Closes the front of a hollow travelling arm and holds what ends there. Positions are (across, up) from the centre of the arm's lower edge, across being to the right as seen from behind.

- Arm: 34 × 74 mm, its sides leaning in to 30.1 mm at the top. M3 at (0, 66), (±10.5, 55.5); 5 mm pins round the last two stand 1.8 proud.
- Two 8 mm guide rods from behind: (1, 5.5), (1, 38).
- Shaft bearing, flanged, 13 × 5: (0, 50.1). Its pinion, 13 mm in radius, turns in front.
- Belt idler behind: draw screws (−2.5, 23), (4.5, 23); M3 lock screws (1, 19.5), (1, 26.5).
- Sliding shoe in front, 18 mm wide: 5 mm shoulder screw, M4, at (23, 45.5); 3 mm dowel (17, 45.5).
- Rack under shoe and pinion, 12 mm round, teeth up: runs across with its axis at height 33, 2 mm clear of the block.
- Keeper: M3, (23, 23.9).
- Home switch in front: M3, (9, 10); locating pip, 2 mm across and 1 mm long, (1, 10); its 2 mm lead goes back into the arm.
- Cable tray's tongue, 3 × 1 mm: (10, 47.5).
- 400 a year.

Rods, bearing and shoe must sit true to each other, so one milled block takes them all. It is 10 mm of 6061-T6: the rods' seats go in 6 mm and leave 4 mm of metal in front.

The shoe has to stand beside the pinion, outside the arm. An ear reaches out to 30 mm, between heights 19 and 52, and joins the block with a 4.5 mm radius. The shoulder screw gets a 5 mm seat, 4 mm deep, ahead of its M4 thread, so the seat and not the thread takes the side load.

Under the ear a notch, from 14 to 19 mm high, lets the switch's lead back into the arm. The idler's draw screws pass through clear holes, while its lock screws are threaded here and push against the idler's mount.

The bearing's seat and that of the shoe's pin are machined in one set-up from the front, since together they set the pinion's mesh.

CAD program (OpenSCAD, mm):

```openscad
// End block. Closes the arm and holds the rods, the front bearing and the idler; its ear carries the shoe, and the notch under it passes the home switch's lead.

$fn = 96;
eps = 0.01;

CLEAR_3 = 3.4;
SMALL_LEAD_IN = 0.3;
RAIL_Z = 224;
MODULE = 1;
RACK_D = 12;
RACK_DROP = 11;
ARM_Z = 180;
ARM_W = 34;
ARM_H = 74;
EDGE_R = 2.5;
END_T = 10;
RACK_Z = RAIL_Z - RACK_DROP - ARM_Z;
END_SCREWS = [[0, 66], [-10.5, 55.5], [10.5, 55.5]];
SPLIT_PIN = [5, 5];
SPLIT_PIN_SEAT = 2;
END_PINS = [END_SCREWS[1], END_SCREWS[2]];
TEETH = 24;
PINION_R = MODULE * TEETH / 2;
RACK_PLAY = 0.1;  // the shoe settles on its rack by as much, and the pinion with it
SHAFT_Z = RACK_Z + RACK_D / 2 - MODULE + PINION_R + RACK_PLAY;
BEARING_D = 13;
BEARING_SEAT = BEARING_D - 0.015;
DOWEL_SEAT = 2.98;
SHOE_AT = [23, RACK_Z + 12.5];
// a shoulder screw
SHOE_PIN = 5;
SHOE_PIN_SEAT = 4;
SHOE_THREAD = [4, 7];
SHOE_DOWEL_AT = [SHOE_AT[0] - 6, SHOE_AT[1]];
KEEPER_D = 6;
KEEPER_Z = RACK_Z - (RACK_D + KEEPER_D) / 2 - RACK_PLAY;
FRONT_KEEPER = [SHOE_AT[0], KEEPER_Z];
EAR_X = 30;
EAR_Z = [19, 52];
EAR_ROOT = 4.5;
NOTCH_X = 10;
NOTCH_Z = 14;
Y_MOTOR_AT = [22, 23];
Y_BELT_X = 1;
WEB_H = 47;
IDLER_SCREWS = 7;
TENSION_SCREWS = [for (s = [-1, 1]) [Y_BELT_X + s * IDLER_SCREWS / 2, Y_MOTOR_AT[1]]];
LOCK_SCREWS = [for (s = [-1, 1]) [Y_BELT_X, Y_MOTOR_AT[1] + s * IDLER_SCREWS / 2]];
ROD_D = 8;
ROD_X = Y_BELT_X;
ROD_ZS = [5.5, 38];
ROD_SEAT = 6;
RODS = [for (z = ROD_ZS) [ROD_X, z]];
SENSOR_PIP = 8;
PIP_SEAT = [2.1, 1.2];
X_SENSOR_AT = [9, 10];
TRAY_T = 1;
TRAY_X = [4, 11.5];
TRAY_TONGUE = [3, 4];
TRAY_SEAT = [TRAY_X[1] - TRAY_TONGUE[0] / 2, WEB_H + TRAY_T / 2];

side = ARM_W / 2;
corner_r = EDGE_R - 0.1;

function arc(centre, r, from, to, steps = $fn / 4) =
    [for (i = [0:steps]) let (a = from + (to - from) * i / steps) centre + r * [cos(a), sin(a)]];

// Tools that sink from z = 0.
module bore(d, depth) {
    translate([0, 0, -depth]) cylinder(d = d, h = depth + eps);
}

// A blind hole that ends in the drill's point.
module drilled(d, depth) {
    point = d / 2 / tan(59);
    rotate_extrude()
        polygon([[0, -depth - point], [d / 2, -depth], [d / 2, eps], [0, eps]]);
}

// The lead-in chamfer of a hole.
module mouth(d, size) {
    translate([0, 0, -size - eps])
        cylinder(r1 = d / 2 - eps, r2 = d / 2 + size + eps, h = size + 2 * eps);
}

module on_front(at) {
    translate([at[0], 0, at[1]]) rotate([-90, 0, 0]) children();
}

module on_rear(at) {
    translate([at[0], -END_T, at[1]]) rotate([90, 0, 0]) children();
}

module holes(d, places) {
    for (p = places) translate(p) circle(d = d);
}

module outline() {
    difference() {
        polygon(concat(
            [[-side, 0], [side, 0], [side, NOTCH_Z]],
            arc([NOTCH_X + corner_r, NOTCH_Z + corner_r], corner_r, 270, 180),
            arc([NOTCH_X + corner_r, EAR_Z[0] - corner_r], corner_r, 180, 90),
            arc([EAR_X - corner_r, EAR_Z[0] + corner_r], corner_r, -90, 0),
            arc([EAR_X - corner_r, EAR_Z[1] - corner_r], corner_r, 0, 90),
            arc([side + EAR_ROOT, EAR_Z[1] + EAR_ROOT], EAR_ROOT, 270, 180),
            arc([side - corner_r, ARM_H - corner_r], corner_r, 0, 90),
            arc([-side + corner_r, ARM_H - corner_r], corner_r, 90, 180)
        ));
        holes(BEARING_SEAT, [[0, SHAFT_Z]]);
        holes(CLEAR_3, concat(END_SCREWS, TENSION_SCREWS));
        holes(3, concat(LOCK_SCREWS, [X_SENSOR_AT, FRONT_KEEPER]));
        holes(SHOE_THREAD[0], [SHOE_AT]);
        holes(DOWEL_SEAT, [SHOE_DOWEL_AT]);
    }
}

module seats(d, depth, places) {
    for (p = places) on_rear(p) {
        bore(d, depth);
        mouth(d, SMALL_LEAD_IN);
    }
}

difference() {
    rotate([90, 0, 0]) linear_extrude(END_T) outline();

    on_front([0, SHAFT_Z]) mouth(BEARING_SEAT, SMALL_LEAD_IN);
    on_front(SHOE_AT) bore(SHOE_PIN, SHOE_PIN_SEAT);
    on_front([X_SENSOR_AT[0] - SENSOR_PIP, X_SENSOR_AT[1]]) drilled(PIP_SEAT[0], PIP_SEAT[1]);

    seats(ROD_D, ROD_SEAT, RODS);
    seats(SPLIT_PIN[0], SPLIT_PIN_SEAT, END_PINS);
    seats(CLEAR_3, TRAY_TONGUE[1] + 1, [TRAY_SEAT]);
}
```
